A toy dog for children from three needs a black nose on its white ABS face.

Requirements:
- It sits in a round recess, 7.6 mm across at its flat floor and flaring outward. The snout fills only part of that floor: level with the recess's centre it is about 4 mm wide, and it ends about 0.6 mm above the centre. Beyond, the face falls back by more than 2 mm.
- In the floor is a slot 2.6 mm wide, 1.8 mm high and 2.4 mm deep, centred 1 mm below the recess's centre.
- It must sit level, with no adjustment by the assembler.
- A finger may push it downward with 20 N. It must not come off, as it is small enough to swallow.
- It should give little to grip.
- 200,000 are needed a year.

A separate moulding in black ABS gives a sharp colour edge without painting, and ABS cements well to the ABS face.

The nose is a low rounded form, 7.4 mm wide, about 5 mm high and 3 mm proud of the recess's floor. Nothing on the nose itself is undercut, and it draws straight off a flat back. But that back overhangs the snout by about 1.5 mm at the top and 1.7 mm at each side, and a fingernail can get behind it. So the face's designer is asked to fill out the face behind the recess by a round pad 8 mm across, which runs straight back into the snout, so that the floor backs the whole nose. Until the face has that pad, the nose gives too much to grip and must not go into production.

On the back is a rectangular peg, 2.4 × 1.6 mm at its tip and 2.2 mm long. Being rectangular, it keys the nose in the slot, and it stops 0.2 mm short of the slot's floor so that the flat back seats first. A plain peg, though, has 0.2 mm of play, which would let the nose tilt by up to 5° either way, or 0.3 mm at each side, and that is not level. So the peg has four crush ribs, one near each end of its upper and lower faces. They rise from nothing near its tip, so that it enters freely, to 0.17 mm at its root. There it measures 2 mm over them, 0.2 mm more than the slot's height. Even if draft opens the slot's mouth a little, they crush as the nose is pressed home and leave it no play to tilt. If the cement on the back gave way, the peg alone, its ribs not counted, would carry the 20 N over about 4 mm², at 5 MPa in shear. With the finger halfway up the nose, 1.5 mm out from the floor, the peg would also bend at its root: 30 N mm on a section modulus of 1.1 mm³ makes 27 MPa, against about 40 MPa that ABS bears.

The part in build123d (millimetres):

```python
"""Nose. z = 0 is its flat back, and y is up; the recess's centre lies at y = 0.6."""

import math
from build123d import *

DRAFT, SKIN_DRAFT = 0.7, 2.5


def toward(angle, length=1.0):
    return Vector(length * math.cos(math.radians(angle)), length * math.sin(math.radians(angle)))


def mass(at, size, full=2.0, blend=3.0, turn=0.0, lean=0.0, up=1):
    """A rounded mass of these half sizes (full: 2 an ellipsoid, 6 nearly a box). Below its middle it runs straight to the parting, so it draws along z."""
    (x0, y0, z0), (a, b, c), (co, si, _) = at, size, toward(turn)

    def gap(x, y, z):
        p, q = abs((x - x0) * co + (y - y0) * si) / a, abs((y - y0) * co - (x - x0) * si) / b
        r = max(up * (z - z0), 0) / max(c - lean * (y - y0), 1)
        k = (p ** full + q ** full + r ** full) ** (1 / full) + 1e-9
        return (k - 1) / (math.hypot((p / k) ** (full - 1) / a, (q / k) ** (full - 1) / b, (r / k) ** (full - 1) / c) + 1e-9)
    return gap, blend, up


def relief(strokes, x, y):
    """The height of fur strokes and creases (x0, y0, x1, y1, half width, height); each is fullest a little past its middle."""
    high = 0
    for x0, y0, x1, y1, width, height in strokes:
        dx, dy = x1 - x0, y1 - y0
        t = ((x - x0) * dx + (y - y0) * dy) / (dx * dx + dy * dy)
        if 0 < t < 1:
            off = math.hypot(x - x0 - t * dx, y - y0 - t * dy) / width
            high += height * math.sin(math.pi * t ** 1.4) * max(1 - off * off, 0) ** 2
    return high


def sections(masses, spine, count, wall=0.0, fur=(), rise=(0, 0), side=1):
    """Sections over the blended masses, fanned out along a spine (start, bend, end) that lies inside them. They run a little past the parting."""
    def outside(x, y, z):
        d = 99
        for gap, blend, up in masses:
            g = gap(x, y, z)
            d = up * (min(up * d, up * g) - max(blend - abs(d - g), 0) ** 2 / (4 * blend))
        return d + wall + side * z * math.radians(SKIN_DRAFT)

    def point(u, v):
        fan = complex(u * math.sqrt(1 - 0.42 * v * v), v * math.sqrt(1 - 0.42 * u * u))
        t, tilt = (1 + fan.real) / 2, math.radians(102) * abs(fan)
        foot = a * (1 - t) ** 2 + 2 * b * t * (1 - t) + c * t * t + 1j * rise[0] * math.cos(tilt)
        way = fan / abs(fan) * (c - a) / abs(c - a) * math.sin(tilt)
        spot = lambda s: (foot.real + s * way.real, foot.imag + s * way.imag, side * (rise[1] + s) * math.cos(tilt))
        far, high = 0, outside(*spot(0))
        while high < 0:
            near, low, far = far, high, far + max(-high, 1)
            high = outside(*spot(far))
        for _ in range(9):
            s = near - low * (far - near) / (high - low)
            if abs(d := outside(*spot(s))) < 0.003:
                break
            near, low, far, high = (s, d, far, high) if d < 0 else (near, low, s, d)
        return spot(s)

    (a, b, c), (n, m) = (complex(*p) for p in spine), count
    rows = [[point(2 * i / (n - 1) - 1, 2 * j / (m - 1) - 1) for j in range(m)] for i in range(n)]
    for ease in (0.25, 0.25, -0.25, -0.25):
        rows = [[r[0], *([q + ease * (p - 2 * q + s) for p, q, s in zip(*three)] for three in zip(r, r[1:], r[2:])), r[-1]] for r in zip(*rows)]
    return [[(x, y, z + relief(fur, x, y)) for x, y, z in row] for row in rows]


def body(masses, spine, count, side=1, **more):
    """The solid under a loft through those sections, standing on z = 0. With wall: the room inside it."""
    skin = Shell.make_loft([Wire([Edge.make_spline(row, parameters=list(range(len(row))))]) for row in sections(masses, spine, count, side=side, **more)])
    block = Solid.make_box(200, 200, 60, Plane((-100, -100, 30 * side - 30)))
    return min(block.split(skin.face(), Keep.ALL).solids(), key=lambda s: len(s.faces()))


def rib(at, turn, size, start, end, draft=DRAFT):
    """A straight rib or core blade along z: size at start, growing with the draft toward end."""
    grow = 2 * abs(end - start) * math.tan(math.radians(draft))
    ends = [Wire.make_rect(size[0] + more, size[1] + more, Plane((*tuple(at)[:2], z), toward(turn), (0, 0, 1))) for z, more in ((start, 0), (end, grow))]
    return Solid.make_loft(ends, ruled=True)


with BuildPart() as nose:
    add(body([mass((0, 0.6, 0.6), (3.7, 2.1, 2.5), 2.1), mass((0, -0.5, 0.4), (1.9, 2, 2.4), blend=1.2)], ((-1, 0.3), (0, 0.3), (1, 0.3)), (20, 20)))
    add(rib((0, -0.4), 0, (2.4, 1.6), -2.2, 0.5))
    add([rib((s * 0.9, -0.4), 0, (0.1, 1.6), -1.6, 0.5, 7) for s in (-1, 1)])  # each stands out above and below the peg as a tapered crush rib

result = nose.part
```
